- Rotating forearm of a robot, turning ±300° in a fixed housing and carrying the wrist.
- Datum: the elbow axis; forward is positive, in mm.
- Taper roller bearings: 120 bore from −255 to −226, 140 bore from 105 to 137.
- Drive wheel: 115 bore, from −300 to −255. It brings 1.3 kNm, 3.1 kNm at peak.
- Lip seals: 100 bore near the rear end, 160 bore from 145 to 160. The housing ends at 160.
- Wrist: its rear face, 238 across, stands at 622.5, with a bore of 170, 8 deep. It has twelve M12 threads on a circle of 208 and, on the same circle, midway between two of them on the left, an 8 mm dowel.
- Bending at the front bearing: 4 kNm at rest.
- Cables pass through, at the rear end in a guide whose collar is 79.2 mm across, held by three M4 screws on a circle of 90. In front, at 588.5 on the left, a clamp on an M10 stud holds them.
- An 8 mm gauge pin, put in from above at 172, finds the zero of the turn.
- Gear oil at the rear, dust in front. 1,500 a year.

Bending peaks at the front bearing, and the slimmest section there is the neck behind it, 114 mm outside and 86 inside: 4 × 10⁶ / 98,300 mm³ = 41 MPa. Ductile iron carries that easily.

A hollow casting suits a piece that is narrow behind and wide in front. One through core forms the bore, 80 mm at the rear for the cables and about 150 in front, with walls of 13 to 14 mm at the waist. The last 40 mm at the rear is cored smaller and bored to 80, since a cored hole varies by more than the 0.8 mm of play round the guide's collar. Seats grow from the rear forward, so rear bearing, wheel, nut and seal slide on in turn.

The wheel's seat is 0.09 mm over its bore for a shrink fit, with two key seats in reserve. An M110 × 2 thread takes the nut that sets the bearings. In front, a 20 mm flange has twelve clearance holes for M12 screws, a dowel hole and a spigot for the wrist. The journals are ground after turning.

CAD program (build123d, mm):

```python
"""Arm tube."""

import math
from collections import namedtuple
from dataclasses import dataclass, replace
from build123d import *

FOREARM = 1182.5
DRAFT = 2
PRESS, PLAY = 0.03, 0.06  # on the diameter
SHRINK_FIT = 0.09
RING_FIT, LARGE_RING_FIT = 0.012, 0.05  # of a bearing's rings: k5 on the shaft and N7 in the housing; n6 and P7 over a bore of 100
LEAD_IN = 0.8
PITCH = {3: 0.5, 4: 0.7, 5: 0.8, 6: 1, 8: 1.25, 10: 1.5, 12: 1.75, 16: 2, 24: 3}
CLEARANCE = {3: 3.2, 4: 4.5, 5: 5.5, 6: 6.6, 8: 9, 10: 11, 12: 13.5, 16: 17.5, 24: 30}
HEAD_SEAT = {5: 10, 6: 12, 8: 15, 10: 18, 12: 22, 16: 28, 24: 50}
CENTRE = ((0, 0),)
GAUGE_D, GAUGE_DEPTH = 8, 12


def along_x(x, y, z, way=1):
    return Location(Plane((x, y, z), x_dir=(0, 1, 0), z_dir=(way, 0, 0)))


def along_y(x, y, z, way=1):
    return Location(Plane((x, y, z), x_dir=(1, 0, 0), z_dir=(0, way, 0)))


def along_z(x, y, z, way=1):
    return Location(Plane((x, y, z), x_dir=(1, 0, 0), z_dir=(0, 0, way)))


def up(z):
    return Pos(0, 0, z)


def spin(angle):
    return Rot(0, 0, angle)


FLIP = Rot(180, 0, 0)


def polar(r, angle, about=(0, 0)):
    return about[0] + r * math.cos(math.radians(angle)), about[1] + r * math.sin(math.radians(angle))


def circle_of(d, count, start=0):
    return tuple(polar(d / 2, start + 360 * k / count) for k in range(count))


def grid_of(xs, ys):
    return tuple((x, y) for k, x in enumerate(xs) for y in (ys if k % 2 == 0 else ys[::-1]))


def corners(x, y):
    return grid_of((-x, x), (-y, y))


@dataclass(frozen=True)
class Cut:
    """A machined feature. Its mouth lies in the plane "at", whose z points out of the metal."""
    name: str
    kind: str  # face, flat, rim, edge, slot, bore, seat, spigot, drill, ream or tap
    at: Location
    d: float  # of a flat or slot: twice its corner radius; of a rim: its width
    depth: float
    points: tuple = CENTRE
    core: float = 0  # the diameter that is open before the cut; of a spigot: that of the face round its foot
    lead: float = 0  # chamfer at the mouth
    size: tuple = ()  # length and width of a flat or slot; the corner circles of a rim or edge
    fine: float = 0  # pitch of a fine thread

    @property
    def pitch(self):
        return self.fine or PITCH[self.d]

    @property
    def drilled(self):
        """Depth of the hole under a thread."""
        return self.depth + 2 * self.pitch

    def places(self):
        return [self.at * Pos(x, y) for x, y in self.points]


def seat(name, at, d, height, points=CENTRE):
    return Cut(name, "seat", at * up(height), d, height, points)


@dataclass(frozen=True)
class Screws:
    """A set of screws. "at" lies on the tapped face, with z toward the heads."""
    name: str
    at: Location
    points: tuple
    m: int
    length: int
    grip: float

    def on(self, place, name=None):
        return replace(self, at=place * self.at, name=name or self.name)

    def tapped(self, depth=None):
        return Cut(self.name, "tap", self.at, self.m, depth or math.ceil(self.length - self.grip + 1.5 * PITCH[self.m]), self.points)

    def clear(self, over=0):
        return Cut(self.name, "drill", self.at * up(self.grip + over), CLEARANCE[self.m], self.grip + over + 1, self.points)

    def seats(self, height):
        return seat(self.name + " seat", self.at * up(self.grip), HEAD_SEAT[self.m], height, self.points)

    def heads(self):
        return [self.at * Pos(x, y, self.grip) for x, y in self.points]


def steps(z, *lengths, hole=0):
    """Half section of a stepped round piece that starts at z: (diameter, up to z), ..."""
    line = [(hole / 2, z)]
    for d, end in lengths:
        line += [(d / 2, z), (d / 2, end)]
        z = end
    return [*line, (hole / 2, z)]


def chamfered(profile, size=LEAD_IN, but=()):
    """The half section with a lead-in on each square outside corner, except at the radii in "but"."""
    trio = list(zip(profile[-1:] + profile[:-1], profile, profile[1:] + profile[:1]))
    sense = math.copysign(1, sum(a[0] * b[1] - a[1] * b[0] for a, b, _ in trio))
    line = []
    for a, b, c in trio:
        back, on = Vector(*a) - Vector(*b), Vector(*c) - Vector(*b)
        if b[0] not in (0, *but) and sense * on.normalized().cross(back.normalized()).Z > 0.99 and min(back.length, on.length) > 0.4:
            leg = min(size, round(0.4 * min(back.length, on.length), 1))
            line += [tuple(Vector(*b) + way.normalized() * leg)[:2] for way in (back, on)]
        else:
            line.append(b)
    return line


Key = namedtuple("Key", "width height length depth")  # DIN 6885 A


class Bearing(namedtuple("Bearing", "bore outer width grams name")):
    @property
    def fit(self):
        return LARGE_RING_FIT if self.bore > 100 else RING_FIT

    @property
    def journal(self):
        return self.bore + self.fit

    @property
    def seat(self):
        return self.outer - self.fit


TUBE_FRONT_BEARING = Bearing(140, 190, 32, 2500, "tapered roller bearing 32928 140x190x32")
TUBE_REAR_BEARING = Bearing(120, 165, 29, 1800, "tapered roller bearing 32924 120x165x29")
BEARING_6204 = Bearing(20, 47, 14, 106, "BEARING 6204")
THIRD_BEARING = Bearing(30, 62, 16, 210, "cylindrical roller bearing NJ 206 C4 30x62x16")  # 36.5 kN static against 16.4 at peak torque; 55000 hours at rated torque
SECOND_BEARING = Bearing(20, 47, 14, 110, "cylindrical roller bearing NJ 204 C4 20x47x14")
CROSS_BEARING = Bearing(40, 80, 18, 370, "ball bearing 6208 40x80x18")
IDLER_BEARING = Bearing(25, 52, 20.6, 180, "double row ball bearing 3205 25x52x20.6")
Seal = namedtuple("Seal", "bore outer width")
TUBE_SEAL = Seal(160, 190, 15)
SEAL_100 = Seal(100, 120, 12)
CIRCLIP, CIRCLIP_GROOVE = Seal(37.5, 44.5, 1.75), 1.85  # DIN 471, 40 x 1.75
BACKLASH, SET_BACKLASH = 0.12, 0.02
Teeth = namedtuple("Teeth", "module count z0 z1 backlash", defaults=[BACKLASH])
Gear = namedtuple("Gear", "teeth profile key key_d key_z")


def tip(teeth):
    return teeth.module * (teeth.count + 2)


def gear(teeth, profile, key=None, key_d=0, key_z=None, sharp=0):
    """key_z is the middle of a shaft's key seat; a wheel has a keyway right through. The diameter "sharp" keeps its edges."""
    return Gear(teeth, chamfered(profile, but=[tip(teeth) / 2, sharp / 2]), key, key_d, key_z)


TUBE_KEY, WHEEL_KEY, SHORT_KEY = Key(16, 10, 40, 6), Key(8, 7, 20, 4), Key(6, 6, 14, 3.5)
CENTRE_GEAR = gear(t := Teeth(2.5, 100, 0, 25), steps(0, (tip(t), t.z1), hole=125))
SHAFT_SPAN = 81
TUBE_WHEEL = gear(t := Teeth(3, 96, 7, 45, SET_BACKLASH), steps(0, (138, t.z0), (tip(t), t.z1), hole=115), TUBE_KEY, 115)
SECOND_WHEEL_BORE, SECOND_WHEEL_FIT, SECOND_WHEEL_HUB = 34, 0.06, 50
THIRD_SHAFT = gear(t := Teeth(3, 18, 4, 48, SET_BACKLASH),
                   steps(-16, (THIRD_BEARING.journal, 0), (38, t.z0), (tip(t), t.z1), (44, 51), (SECOND_WHEEL_BORE + SECOND_WHEEL_FIT, 80), (THIRD_BEARING.journal, 97)), WHEEL_KEY, SECOND_WHEEL_BORE, 66)
SECOND_WHEEL = gear(t := Teeth(2, 90, 51, 75, SET_BACKLASH), steps(t.z0, (tip(t), t.z1), (SECOND_WHEEL_HUB, SHAFT_SPAN), hole=SECOND_WHEEL_BORE), WHEEL_KEY, SECOND_WHEEL_BORE)
SECOND_SHAFT = gear(t := Teeth(2, 18, 48, 78, SET_BACKLASH),
                    steps(-14, (SECOND_BEARING.journal, 0), (24 + PRESS, 27), (30, t.z0), (tip(t), t.z1), (26, SHAFT_SPAN), (SECOND_BEARING.journal, 95)), WHEEL_KEY, 24, 14)
FIRST_WHEEL = gear(t := Teeth(1.5, 96, 3, 27, 2 * SET_BACKLASH), steps(t.z0, (tip(t), t.z1), hole=24), WHEEL_KEY, 24)
TILT_WHEEL = gear(t := Teeth(2, 72, 28, 46), steps(t.z0, (tip(t), t.z1), hole=22), SHORT_KEY, 22)
IDLER = gear(t := Teeth(2, 80, 27, 50), [*steps(t.z0, (tip(t), t.z1), hole=IDLER_BEARING.seat)[:-1], (23, t.z1), *[(r, t.z0 + IDLER_BEARING.width) for r in (23, IDLER_BEARING.seat / 2)]])
CROSS_SHAFT = gear(t := Teeth(2, 28, 26, 50), [(0, -221.5), (2.5, -224), *steps(-224, (BEARING_6204.journal, -210), (25, -123), (28 + PRESS, -96), (36, -25), (39.8, -CROSS_BEARING.width - CIRCLIP_GROOVE),
                   (CIRCLIP.bore, -CROSS_BEARING.width), (CROSS_BEARING.journal, 0), (48, t.z0), (tip(t), t.z1))[1:]], WHEEL_KEY, 28, -109, 39.8)
CLAMP_STUD, CLAMP_THREAD = 10, 14
PILOT = 5
HOUSING_FRONT = 160
FRONT_BEARING_X = 105
CASE_FLOOR = -255


def tangent_angle(a, b):
    """Direction from the middle of circle a to where the outer tangent to circle b touches it."""
    return math.degrees(math.atan2(b[1] - a[1], b[0] - a[0]) - math.acos((a[2] - b[2]) / math.dist(a[:2], b[:2])))


COVER_DOWEL_D = 8
WRIST_REAR, WRIST_R, WRIST_PILOT = -560, 119, 170
WRIST_SPIGOT = WRIST_PILOT - 3 * PLAY
TUBE_END, TUBE_FACE, TUBE_BORE, TUBE_FLANGE = -358, FOREARM + WRIST_REAR, 80, 20  # the tube is drawn along z
TUBE_THREAD = 110
WHEEL_BACK = CASE_FLOOR - TUBE_WHEEL.teeth.z1
TUBE_REAR_SEATS = steps(TUBE_END, (SEAL_100.bore, WHEEL_BACK - 22), (TUBE_THREAD, WHEEL_BACK - 2), (107, WHEEL_BACK + 2), (TUBE_WHEEL.key_d + SHRINK_FIT, CASE_FLOOR + 1), (TUBE_REAR_BEARING.journal, -215), hole=TUBE_BORE)[:-1]
TUBE_NECK = [(57, -205), (57, 82)]
TUBE_FRONT_SEATS = steps(95, (TUBE_FRONT_BEARING.journal, FRONT_BEARING_X + TUBE_FRONT_BEARING.width), (TUBE_SEAL.bore, HOUSING_FRONT + 3))[1:-1]
TUBE_COLLAR_R = 108
TUBE_WAIST = [(TUBE_COLLAR_R, 182, 10), (95, 215, 80), (91, 330, 400), (88, TUBE_FACE - 40)]
TUBE_ROOM = [(TUBE_BORE / 2, TUBE_END + 40), (43, -200), (43, 115, 40), (78, 215, 40), (75, TUBE_FACE - 40)]
WRIST_SCREWS = Screws("Wrist screw", along_z(0, 0, TUBE_FACE, -1), circle_of(208, 12, 15), 12, 50, TUBE_FLANGE)
TUBE_CLAMP = along_x(74.6, 0, TUBE_FACE - 34, -1) * spin(-90)  # inside the tube's mouth
WRIST_DOWEL = (polar(104, 0),)
TUBE_KEY_Z, TUBE_KEY_ANGLES = CASE_FLOOR - 21, (0, 180)
CABLE_GUIDE_SCREWS = Screws("Cable guide screw", along_z(0, 0, TUBE_END, -1), circle_of(90, 3), 4, 10, 4)


def outline(points):
    """A polygon; a third number rounds that corner."""
    if sum(a[0] * b[1] - a[1] * b[0] for a, b in zip(points, [*points[1:], points[0]])) < 0:
        points = points[::-1]
    with BuildSketch() as sketch:
        with BuildLine():
            Polyline(*[p[:2] for p in points], close=True)
        make_face()
        for p in points:
            if len(p) > 2 and p[2]:
                fillet(sketch.vertices().sort_by_distance((*p[:2], 0))[0], p[2])
    return sketch.face()


def oblong(length, width, r):
    return outline([(x, y, r) for x, y in corners(length / 2, width / 2)])


def belt(circles, inset=0):
    """The outline that a belt takes round circles (x, y, radius), which are listed anticlockwise."""
    turns = [tangent_angle(a, b) for a, b in zip(circles, circles[1:] + circles[:1])]
    with BuildSketch() as sketch:
        with BuildLine():
            for a, b, arrive, leave in zip(circles, circles[1:] + circles[:1], turns[-1:] + turns, turns):
                CenterArc(a[:2], a[2] - inset, arrive, (leave - arrive) % 360)
                Line(polar(a[2] - inset, leave, a), polar(b[2] - inset, leave, b))
        make_face()
    return sketch.face()


def boss(shape, at, height, lean=DRAFT, edge=0):
    """The flat shape drawn along z of "at", up or down, with draft and a rounded far edge."""
    with BuildPart() as part:
        extrude(shape, abs(height), dir=(0, 0, 1))
        if lean:
            draft(part.faces().sort_by(Axis.Z)[1:-1], Plane.XY, lean)
        if edge:
            fillet(part.faces().sort_by(Axis.Z)[-1].edges(), edge)
    return at * (part.solid() if height > 0 else part.solid().mirror(Plane.XY))


def revolved(profile, at=Location()):
    """A half section (r, z) turned about z of "at"."""
    with BuildPart() as part:
        revolve(Plane.XZ * outline(profile), Axis.Z)
    return at * part.solid()


def cutter(cut):
    """The room that one machined feature takes away."""
    r = cut.d / 2
    if cut.kind == "slot":
        return boss(belt(tuple((way * (cut.size[0] / 2 - r), 0, r) for way in (1, -1))), up(-cut.depth), cut.depth + 1, 0)
    if cut.kind == "flat":
        return boss(oblong(*cut.size, r), up(-cut.depth), cut.depth, 0)
    if cut.kind == "rim":
        return boss(belt(cut.size, -1), up(-cut.depth), cut.depth, 0)
    if cut.kind == "spigot":
        return revolved([(r - cut.lead, 0), (cut.core / 2, 0), (cut.core / 2, -cut.depth), (r, -cut.depth), (r, -cut.lead)])
    mouth = [(r + cut.lead, 0), (r, -cut.lead)] if cut.lead else [(r, 0)]
    floor = [(r - cut.pitch / 2, -cut.depth), (r - cut.pitch / 2, -cut.drilled), (0, -cut.drilled)] if cut.kind == "tap" else [(0, -cut.depth)]
    if cut.kind == "ream":
        floor = [(r - 0.15, -cut.depth), (r - 0.15, -cut.depth - 1), (0, -cut.depth - 1)]
    return revolved([(0, 0), *mouth, (r, -cut.depth), *floor])


def machine(*cuts):
    """Takes the features out of the piece that is being built."""
    if cuts:
        add([place * room for cut in cuts for room in [cutter(cut)] for place in cut.places()], mode=Mode.SUBTRACT)


def turned_piece(profile, *cuts):
    with BuildPart() as part:
        with BuildSketch(Plane.XZ):
            add(outline(profile))
        revolve(axis=Axis.Z)
        machine(*cuts)
    return part.part


def key_seat(key, d, z, angle=0):
    return Cut("Key seat", "slot", spin(angle) * Location(Plane((d / 2, 0, z), x_dir=(0, 0, 1), z_dir=(1, 0, 0))), key.width, key.depth, size=(key.length, key.width))


ARM_TUBE_CUTS = [Cut("Wrist screw", "drill", up(TUBE_FACE), CLEARANCE[12], TUBE_FLANGE + 1, WRIST_SCREWS.points), Cut("Dowel", "ream", up(TUBE_FACE), COVER_DOWEL_D + 0.05, TUBE_FLANGE + 1, WRIST_DOWEL),
                 CABLE_GUIDE_SCREWS.tapped(), Cut("Cable clamp", "tap", TUBE_CLAMP * up(-CLAMP_THREAD) * FLIP, CLAMP_STUD, CLAMP_THREAD + 3),
                 Cut("Gauge seat", "bore", along_y(0, TUBE_COLLAR_R, HOUSING_FRONT + 12), GAUGE_D, GAUGE_DEPTH)]
TUBE_KEY_SEATS = [key_seat(TUBE_KEY, TUBE_WHEEL.key_d, TUBE_KEY_Z, angle) for angle in TUBE_KEY_ANGLES]
TUBE_REAR = chamfered([*TUBE_REAR_SEATS, *TUBE_NECK, *TUBE_FRONT_SEATS, (TUBE_COLLAR_R, HOUSING_FRONT + 3), (TUBE_COLLAR_R, 170), (TUBE_BORE / 2, 170)], but=[TUBE_COLLAR_R])[:-3]
TUBE_FRONT = [(88, TUBE_FACE - TUBE_FLANGE), *chamfered([(75, TUBE_FACE - TUBE_FLANGE), (WRIST_R, TUBE_FACE - TUBE_FLANGE), (WRIST_R, TUBE_FACE), (WRIST_SPIGOT / 2, TUBE_FACE),
                                                         (WRIST_SPIGOT / 2, TUBE_FACE + PILOT), (75, TUBE_FACE + PILOT)], but=[75])[1:]]

result = turned_piece([*TUBE_REAR, *TUBE_WAIST, *TUBE_FRONT, *TUBE_ROOM[::-1]], *ARM_TUBE_CUTS, *TUBE_KEY_SEATS)
```
